- The moving half of a boat seat's telescopic post. Heights are above the deck, with the seat at its lowest.
- Slides in a top bush of 60.3 mm bore, which bears from 233 to 243 mm. At its foot it carries two bushes, each on an 8 mm peg at 11.5 mm, in line with the latch, inside a fixed tube of 63 mm bore.
- A horizontal 12 mm latch pin at 230 mm locks it at seven heights, 25.4 mm apart. At the lowest, the post rests on the top bush and the pin must still enter.
- Opposite the pin, a fixed 8.6 mm round key reaches to 25.7 mm from the axis. It guides the tube and stops it 2 mm above the top height.
- A head with a 59.3 mm bore is pressed on from 249 to 302 mm, with two 6 mm cross pins at 285.5 mm, in line with the latch.
- Loads: 1,785 N on the latch; 768 N·m just above the top bush at full height.
- Salt spray; must be light.

Bending rules here, and the tube must be light and stand salt, so I use drawn 6061-T6, 60 x 4 mm and 300 mm long, anodised. With a 14 mm wide hole in its stressed side it keeps about 7,300 mm³: 768,000 / 7,300 = 105 MPa.

The seven holes have a 12.2 mm seat and widen to 14 mm below it, so the pin finds a tube that is twisted or dropping. The hole for the lowest height sits 2 mm higher than the pitch gives, because there the post rests on the bush and not on the pin.

The keyway is 9 mm wide and 4.8 mm deep. It doesn't break through: a flat in the bore thickens the wall to 8 mm and leaves 3.2 mm under it. The tube thus stays a closed ring where the top bush presses. The flat runs the full length, so it can be drawn in.

The top 53 mm is turned to 59.4 mm, a 0.1 mm press fit in the head, and ends at a shoulder.

CAD program (FreeCAD, mm):

```python
"""Inner tube. z = 0 is its foot, 2 mm above the deck with the seat at its lowest."""

import FreeCAD as App
import Part
from FreeCAD import Vector
from math import asin, cos, sin, sqrt

TUBE_TOP = 243
INNER_D = 60
INNER_WALL = 4
INNER_Z = 2
INNER_L = 300
INNER_SPIGOT_D = 59.4
HEIGHTS, HEIGHT_STEP, OVERRUN = 7, 25.4, 2  # the overrun lets the latch find the end holes
STROKE = (HEIGHTS - 1) * HEIGHT_STEP
CATCH_D, CATCH_DROP = 14, 2.5  # each latch hole widens below its seat, to catch a twisted post
KEY_D = 8.6
KEY_SLOT = 9
KEYWAY_DEPTH, KEYWAY_WALL = 4.8, 8  # the keyway is blind, so the inner tube stays a closed ring under the top bush
FLANGE_H = 6
PEG_D = 8
PEG_Z = 9.5
HEAD_Z = TUBE_TOP + FLANGE_H
HEAD_DEPTH = INNER_Z + INNER_L - HEAD_Z
PIN_Z = 285.5
PIN_D = 6
LATCH_Z, LATCH_D, LATCH_HOLE = 230, 12, 12.2

NOTCH_ZS = [LATCH_Z - INNER_Z - (LATCH_HOLE - LATCH_D) / 2 - k * HEIGHT_STEP + OVERRUN * (k == 0) for k in range(HEIGHTS)]
KEY_ZS = (LATCH_Z - INNER_Z - STROKE - OVERRUN + (KEY_SLOT - KEY_D) / 2, LATCH_Z - INNER_Z + OVERRUN)
CROSS_HOLES = (PEG_D, PEG_Z), (PIN_D, PIN_Z - INNER_Z)
CATCH_ANGLE = asin((CATCH_D - LATCH_HOLE) / 2 / CATCH_DROP)
SEAT_EDGE = LATCH_HOLE / 2 * cos(CATCH_ANGLE), LATCH_HOLE / 2 * sin(CATCH_ANGLE)
CATCH_EDGE = CATCH_D / 2 * cos(CATCH_ANGLE), CATCH_D / 2 * sin(CATCH_ANGLE) - CATCH_DROP


def inner_bore():
    """A flat thickens the wall behind the keyway"""
    radius = INNER_D / 2 - INNER_WALL
    flat_x = KEYWAY_WALL - INNER_D / 2
    flat_y = sqrt(radius**2 - flat_x**2)
    start, end = Vector(flat_x, -flat_y, 0), Vector(flat_x, flat_y, 0)
    profile = Part.Wire([
        Part.Arc(start, Vector(radius, 0, 0), end).toShape(),
        Part.makeLine(end, start),
    ])
    bore = Part.Face(profile).extrude(Vector(0, 0, INNER_L))
    corners = [e for e in bore.Edges if e.BoundBox.ZLength > INNER_L / 2]
    return bore.makeFillet(5, corners)


def arc_sided(x, length, top, bottom):
    """Two arcs in the YZ plane at x, each given by three (y, z) points, joined by lines and extruded along x"""
    a, b, c = [Vector(x, y, z) for y, z in top]
    d, e, f = [Vector(x, y, z) for y, z in bottom]
    profile = Part.Wire([
        Part.Arc(a, b, c).toShape(),
        Part.makeLine(c, d),
        Part.Arc(d, e, f).toShape(),
        Part.makeLine(f, a),
    ])
    return Part.Face(profile).extrude(Vector(length, 0, 0))


spigot, seat = INNER_SPIGOT_D / 2, INNER_L - HEAD_DEPTH
notch = arc_sided(
    0,
    INNER_D,
    [SEAT_EDGE, (0, LATCH_HOLE / 2), (-SEAT_EDGE[0], SEAT_EDGE[1])],
    [(-CATCH_EDGE[0], CATCH_EDGE[1]), (0, -CATCH_DROP - CATCH_D / 2), CATCH_EDGE],
)
key_r = KEY_SLOT / 2
keyway = arc_sided(
    -INNER_D,
    INNER_D / 2 + KEYWAY_DEPTH,
    [(key_r, KEY_ZS[1]), (0, KEY_ZS[1] + key_r), (-key_r, KEY_ZS[1])],
    [(-key_r, KEY_ZS[0]), (0, KEY_ZS[0] - key_r), (key_r, KEY_ZS[0])],
)

outline = [(0, 0), (INNER_D / 2, 0), (INNER_D / 2, seat - 0.5), (spigot, seat), (spigot, INNER_L - 1.5), (spigot - 0.5, INNER_L), (0, INNER_L), (0, 0)]
profile = Part.Face(Part.makePolygon([Vector(x, 0, z) for x, z in outline]))
tube = profile.revolve(Vector(0, 0, 0), Vector(0, 0, 1), 360).cut(inner_bore())
for z in NOTCH_ZS:
    tube = tube.cut(notch.translated(Vector(0, 0, z)))
tube = tube.cut(keyway)
for d, z in CROSS_HOLES:
    tube = tube.cut(Part.makeCylinder(d / 2, 2 * INNER_D, Vector(-INNER_D, 0, z), Vector(1, 0, 0)))

result = tube
Part.show(result)
```
